- Joins a servo motor to the underside of a robot's shoulder plate, shaft up. Datum: the joint's axis and the plate's underside, z = 0.
- Plate: bore Ø84, M6 threads on Ø120 at 45°. The reducer's face is at z 14.
- Motor: face at z −10, pilot Ø70 × 3, four M6 screws from below on Ø90 at 45°, mass 2.5 kg.
- The reducer's input hub, Ø40, turns on the motor shaft and reaches down to z 2.
- The joint's grease must not leak past plate or motor.
- The motor goes in with the flange on it, through an opening 138 mm wide.
- Reaction torque: the motor's own, at its peak current: 2.39 N m × 15 A / 4.8 A = 7.5 N m.
- 150 a year.

Two centrings matter here, the spigot in the plate and the motor's pilot, and both are round. The part is therefore turned from a sawn slice of 6061 in two chuckings, then drilled and tapped.

The body is 10 mm thick, as the motor's face demands. Its Ø134 gives the M6 holes on Ø120 an edge of 3.7 mm and still passes the 138 mm opening. The spigot is 0.04 mm under the bore and 12 mm long, which ends it 2 mm short of the reducer's face. A Ø44 throat leaves 2 mm round the turning hub.

Grease has two ways past the flange, and each gets an O-ring: one in a groove round the spigot, one in the face toward the motor, inside the motor screws. Both grooves are 2 mm wide and 1.2 mm deep for a 1.5 mm cord, a squeeze of a fifth.

A torque of 7.5 N m asks little of four M6 screws.

CAD program (FreeCAD, mm):

```python
"""Shoulder motor flange."""

import math
import FreeCAD as App
import Part
from FreeCAD import Vector

CLEARANCE = {2.5: 2.9, 3: 3.4, 4: 4.5, 5: 5.5, 6: 6.6, 8: 9}
LEAD_IN = 0.5
PLAY = 0.04  # comes off every spigot
CORD, GROOVE_W, GROOVE_DEPTH = 1.5, 2, 1.2  # O-rings, squeezed by a fifth


def circle_of(diameter, count, start=0):
    turns = [math.radians(start + 360 * k / count) for k in range(count)]
    return [(diameter / 2 * math.cos(a), diameter / 2 * math.sin(a)) for a in turns]


class MOTOR_750:
    pilot, pilot_h = 70, 3
    circle, screw, screws = 90, 6, 4


class SHOULDER:
    motor = MOTOR_750
    bore, throat, spigot_h = 84, 44, 12
    flange, flange_t, flange_circle, flange_screw = 134, 10, 120, 6


def motor_seal(joint):
    """Bore of the O-ring on the motor's face, inside its screws."""
    return joint.motor.pilot + 3


def flange_holes(joint):
    return circle_of(joint.flange_circle, 4, 45)


def motor_holes(motor):
    return circle_of(motor.circle, motor.screws, 45)


def spun(outline):
    """A solid of revolution about z, from (diameter, z) corners."""
    points = [Vector(d / 2, 0, z) for d, z in outline]
    face = Part.Face(Part.makePolygon(points + points[:1]))
    return face.revolve(Vector(0, 0, 0), Vector(0, 0, 1), 360)


def chamfered(outline, *corners, size=LEAD_IN):
    """A (diameter, z) line with the numbered corners broken; its ends stand on flat faces."""
    out = []
    for k, (d, z) in enumerate(outline):
        if k not in corners:
            out.append((d, z))
            continue
        for e, w in (outline[k - 1], outline[(k + 1) % len(outline)]):
            share = size / math.hypot((e - d) / 2, w - z)
            out.append((round(d + (e - d) * share, 3), round(z + (w - z) * share, 3)))
    return out


SEAL_GROOVE_Z = 3  # from the flange's face to the groove in its spigot


def flange_outline(joint):
    """z = 0 bears on the plate's underside; the spigot points up and the motor hangs below."""
    spigot, pilot = joint.bore - PLAY, joint.motor.pilot
    recess = joint.motor.pilot_h + 0.5 - joint.flange_t
    return chamfered([
        (pilot, -joint.flange_t), (joint.flange, -joint.flange_t),
        (joint.flange, 0), (spigot, 0),
        (spigot, joint.spigot_h), (joint.throat, joint.spigot_h),
        (joint.throat, recess), (pilot, recess),
    ], 0, 1, 2, 4, 5)


def seal_groove(bore, z):
    inside, floor = bore - (GROOVE_W - CORD), z + GROOVE_DEPTH
    return spun([(inside, z), (inside + 2 * GROOVE_W, z), (inside + 2 * GROOVE_W, floor), (inside, floor)])


joint = SHOULDER

flange = spun(flange_outline(joint))
root = joint.bore - 2 * GROOVE_DEPTH
cuts = [
    spun([(root, SEAL_GROOVE_Z), (joint.bore, SEAL_GROOVE_Z), (joint.bore, SEAL_GROOVE_Z + GROOVE_W), (root, SEAL_GROOVE_Z + GROOVE_W)]),
    seal_groove(motor_seal(joint), -joint.flange_t),
]
for x, y in flange_holes(joint):
    cuts.append(Part.makeCylinder(CLEARANCE[joint.flange_screw] / 2, joint.flange_t, Vector(x, y, -joint.flange_t)))
for x, y in motor_holes(joint.motor):
    cuts.append(Part.makeCylinder(joint.motor.screw / 2, joint.flange_t, Vector(x, y, -joint.flange_t)))

result = flange.cut(cuts)
Part.show(result)
```
